A servo motor's encoder and leads need a sprayproof cover that also carries two cable outlets. Distances run rearward from the end shield's flat face, heights from the shaft axis. The encoder is 36 mm across and ends at 24.5; posts on radius 23.5 reach 12, one of them at 70 degrees. Two raised arcs, 55.6 mm across, centre the cover. A rubber bead on the shield follows a 29.6 mm radius, squared out to ±23.6 by 34.6 above and ±29.6 by 15.6 below. M3 screws at (±30, ±18) reach threads that start 3 mm ahead of the face. Four more M3 screws, at (±18, ±30), hold the shield; their button heads, 5.7 mm across, stand 1.65 out of the face. The outlets have 22 mm square bases at height 37, centred 14 behind the face and 12 to each side, each with four M2.5 screws on a 17.6 mm square and a 13 mm lead passage. The cover must not fit upside down, and may reach 45 rearward. Dies have no side cores. Plan for 10,000 a year.

I cast this as a cup in A380, drawn straight off its core. Without side cores the two 13 mm ports cannot be cast, so they are drilled from above after the pad is milled flat at height 37.

The cup is 30 mm long with a 3 mm rear wall, which leaves 2.5 mm behind the encoder. Its outside tapers by 2.5 degrees for release.

Under the pad the roof is at least 6.8 mm thick where the M2.5 screws go, enough for 5.1 mm of thread in a blind hole that cannot leak. Between them, channels run up to the ports.

The body is too low to enclose the upper M3 screws, so they hold two ears, 2.5 mm thick. The lower two run the full length through cored, tapered holes. An inner rib lands on the post at 70 degrees if someone turns the cover over.

The part in build123d (millimetres):

```python
"""Rear cover. z runs forward along the shaft's axis and y is up; the shield's flat face is z = -113, and the cover lies behind it, toward -z.
Angles count from +x, anticlockwise as seen from the front."""

import functools
import math
from build123d import *

FLANGE = 70
LEAST_DRAFT, DRAFT, CORE_DRAFT, LEAD_IN = 0.7, 1.5, 3, 0.5
BAND_HALF = 22
BAND_R = 0.9
HOUSING_END = -110
RIB_NEAR, RIB_FAR = 18, 30  # coordinates of the M3 screws
COVER_SCREWS = [(sx * RIB_FAR, sy * RIB_NEAR) for sy in (1, -1) for sx in (-1, 1)]
PITCH = {2.5: 0.45, 3: 0.5, 4: 0.7}
CLEAR = {2.5: 2.9, 3: 3.4}
DRILL_POINT = 140
SHIELD_T = 3
RIM_SLOPE = 9
SHIELD_END = HOUSING_END - SHIELD_T
EARTH_POST = 70
COVER_L, COVER_SLOPE, COVER_WALL, COVER_EDGE = 30, 2.5, 3, 0.6
COVER_END = SHIELD_END - COVER_L
COVER_HALF, COVER_LOW, COVER_HIGH = 34.2, -22.5, 14.2
STEP_HALF, STEP_HIGH = 28.7, 15.6
PAD_HALF, PAD_TOP, PAD_BEVEL_AT, PAD_BEVEL = 26.3, 37, 29, 11
SHOULDER_BLEND, BACK_CHAMFER = 1.5, 0.4
BELLY_R = 31.3
EAR_T, RECESS_R, RECESS_DEEP = 2.5, 3.2, 1
COVER_GROOVE = [(COVER_HALF, 10.3), (33.3, 12.2), (33.3, 12.4), (COVER_HALF, 13.8)]
ROOM_R, ROOM_HALF, ROOM_TOP, ROOM_LOW, ROOM_CORNER, ROOM_HOLLOW = 28, 22, 33, -14, 1.8, 2.6
ROOF_AT, HEAD_ROOM, SCREW_WAY_D = 30.2, 2.3, 4.2
PORT_D = 13
PORT_THREAD = 5.1
PORT_DRILL = 5.8
KEY_RIB_R, KEY_RIB_W = 24.5, 3  # if the cover is turned over, this rib lands on the earth post
CONNECTOR_AT, CONNECTOR_SIDE = -127, 12
BASE_HOLES = 17.6
PORT_SCREWS = [(s * CONNECTOR_SIDE + a * BASE_HOLES / 2, CONNECTOR_AT + b * BASE_HOLES / 2) for s in (-1, 1) for a in (-1, 1) for b in (-1, 1)]
BOTTOM = (Align.CENTER, Align.CENTER, Align.MIN)
TOP = (Align.CENTER, Align.CENTER, Align.MAX)


def slope(degrees):
    return math.tan(math.radians(degrees))


def turned(points):
    """A solid of revolution about z, from (radius, z) corners."""
    with BuildPart() as part:
        with BuildSketch(Plane.XZ):
            with BuildLine():
                Polyline(*points, close=True)
            make_face()
        revolve(axis=Axis.Z)
    return part.part


def tapped(size, thread, drill):
    """The room of a blind tapped hole, from z = 0 downward."""
    core = (size - PITCH[size]) / 2
    return turned([(0, 0), (size / 2, 0), (size / 2, -thread), (core, -thread), (core, -drill), (0, -drill - core / slope(DRILL_POINT / 2))])


def outline(points):
    with BuildSketch() as sketch:
        with BuildLine():
            Polyline(*points, close=True)
        make_face()
    return sketch.sketch


def groove_section(corners, sx, sy):
    """A side groove's section, open to the outside, in the quadrant sx, sy."""
    return outline([(sx * x, sy * y) for x, y in [(FLANGE / 2 + 1, corners[0][1]), *corners, (FLANGE / 2 + 1, corners[-1][1])]])


QUADRANTS = [(sx, sy) for sx in (-1, 1) for sy in (-1, 1)]


def mouth_section(grow=0):
    """The cover's opening, made larger all round by grow."""
    with BuildSketch() as sketch:
        Circle(ROOM_R + grow)
        Rectangle(2 * (ROOM_HALF + grow), ROOM_TOP + grow, align=(Align.CENTER, Align.MIN))
        Rectangle(2 * (ROOM_R + grow), grow - ROOM_LOW, align=(Align.CENTER, Align.MAX))
        corners = [v for v in sketch.vertices() if abs(v.Y) > 1]
        hollow = [Vector(v) for v in corners if Vector(v).length < ROOM_R + grow + 0.01]
        fillet([v for v in corners if Vector(v) not in hollow], ROOM_CORNER + grow)
        fillet([v for v in sketch.vertices() if Vector(v) in hollow], ROOM_HOLLOW - grow)
    return sketch.sketch


def rearward(z):
    """A sketch plane at z that faces the rear, with y still up."""
    return Plane((0, 0, z), x_dir=(-1, 0, 0), z_dir=(0, 0, -1))


@functools.cache
def cover_body(stock=0):
    """The cover's outside as cast; the pad's top still has its draft."""
    front = SHIELD_END + stock
    top = PAD_TOP + COVER_L * slope(COVER_SLOPE) + 0.3
    length = front - COVER_END
    with BuildPart() as part:
        for half, low, high in ((COVER_HALF, COVER_LOW, COVER_HIGH), (STEP_HALF, 0, STEP_HIGH), (PAD_HALF, 0, top)):
            with BuildSketch(rearward(front)):
                with Locations((0, (low + high) / 2)):
                    Rectangle(2 * half, high - low)
            extrude(amount=length, taper=COVER_SLOPE)
        split(bisect_by=Plane((0, PAD_TOP + 0.25, COVER_END), z_dir=(0, 1, -slope(LEAST_DRAFT))), keep=Keep.BOTTOM)
        with BuildPart():
            with Locations((0, 0, front)):
                Cone(BELLY_R - length * slope(COVER_SLOPE), BELLY_R, length, align=TOP)
            split(bisect_by=Plane.XZ)
        lengthwise = [e for e in part.edges() if e.bounding_box().size.Z > COVER_L - 1]
        shoulders = [e.center() for e in lengthwise if abs(e.center().X) > STEP_HALF and e.center().Y > 0]
        fillet([e for e in lengthwise if e.center() not in shoulders], COVER_EDGE)
        fillet([e for e in part.edges() if e.center() in shoulders], SHOULDER_BLEND)
        chamfer(part.faces().sort_by(Axis.Z)[0].edges(), BACK_CHAMFER)
        split(bisect_by=Plane((0, PAD_BEVEL_AT, COVER_END), z_dir=(0, -slope(PAD_BEVEL), 1)))
        with BuildSketch(rearward(front)):  # ears for the two short screws
            with Locations((0, (BAND_HALF - 0.2) / 2 + COVER_HIGH / 2 - 1)):
                RectangleRounded(2 * COVER_HALF - 0.2, BAND_HALF - 0.2 - COVER_HIGH + 2, BAND_R)
        extrude(amount=EAR_T + stock, taper=CORE_DRAFT)
        with BuildSketch(rearward(COVER_END + RECESS_DEEP)):  # corner recesses for the two long screws
            with Locations(*[(side * (RIB_FAR + RECESS_R), -RIB_NEAR - RECESS_R) for side in (-1, 1)]):
                RectangleRounded(4 * RECESS_R, 4 * RECESS_R, RECESS_R)
        extrude(amount=2 * RECESS_DEEP, taper=-RIM_SLOPE, mode=Mode.SUBTRACT)
        for sx, sy in QUADRANTS:  # the side grooves run out as the cover narrows
            extrude(Pos(0, 0, SHIELD_END + 1) * groove_section(COVER_GROOVE, sx, sy), COVER_L + 2, dir=(-sx * slope(LEAST_DRAFT), 0, -1), mode=Mode.SUBTRACT)
    return part.part


@functools.cache
def cover_room():
    """The cover's hollow."""
    mouth, floor = SHIELD_END + 1, COVER_END + COVER_WALL
    with BuildPart() as part:
        with BuildSketch(rearward(mouth)) as sketch:
            add(mouth_section())
            with Locations((0, ROOF_AT)):  # ribs under the roof take the connectors' screws
                Rectangle(FLANGE, FLANGE, align=(Align.CENTER, Align.MIN), mode=Mode.SUBTRACT)
            with Locations(*[(side * CONNECTOR_SIDE, ROOF_AT) for side in (-1, 1)]):
                RectangleRounded(PORT_D - 2, 2 * (ROOM_TOP - ROOF_AT) - 0.2, ROOM_CORNER)
            fillet([v for v in sketch.vertices() if abs(v.Y - ROOF_AT) < 0.01 and abs(v.X) > ROOM_HALF - 0.1], ROOM_CORNER)
        extrude(amount=mouth - floor, taper=DRAFT)
        chamfer(part.faces().sort_by(Axis.Z)[0].edges(), 0.8)
        with BuildSketch(rearward(mouth)):  # room for the heads of the upper shield screws
            add(mouth_section(0.1))
        extrude(amount=HEAD_ROOM + 1, taper=DRAFT)
        with BuildSketch(rearward(mouth)):
            with PolarLocations(ROOM_R, 1, -EARTH_POST):
                SlotOverall(2 * (ROOM_R - KEY_RIB_R), KEY_RIB_W)
        extrude(amount=mouth - floor, taper=-DRAFT, mode=Mode.SUBTRACT)
    return part.part


def screw_ways():
    """The cored holes of the two long screws."""
    with BuildPart() as part:
        with Locations(*[(x, y, COVER_END + RECESS_DEEP) for x, y in COVER_SCREWS[2:]]):
            Cone(CLEAR[3] / 2, SCREW_WAY_D / 2, COVER_L, align=BOTTOM)
    return part.part


with BuildPart() as part:
    add(cover_body())
    add(cover_room(), mode=Mode.SUBTRACT)
    split(bisect_by=Plane((0, PAD_TOP, 0), z_dir=(0, 1, 0)), keep=Keep.BOTTOM)
    with Locations(*[Location((side * CONNECTOR_SIDE, PAD_TOP, CONNECTOR_AT), (-90, 0, 0)) for side in (-1, 1)]):
        CounterSinkHole(PORT_D / 2, PORT_D / 2 + LEAD_IN, depth=PAD_TOP - ROOF_AT + 2, counter_sink_angle=90)
    with Locations(*[Location((x, PAD_TOP, z), (-90, 0, 0)) for x, z in PORT_SCREWS]):
        add(tapped(2.5, PORT_THREAD, PORT_DRILL), mode=Mode.SUBTRACT)
    with Locations(*[(x, y, SHIELD_END) for x, y in COVER_SCREWS[:2]]):
        Hole(CLEAR[3] / 2)
    add(screw_ways(), mode=Mode.SUBTRACT)

result = part.part
```
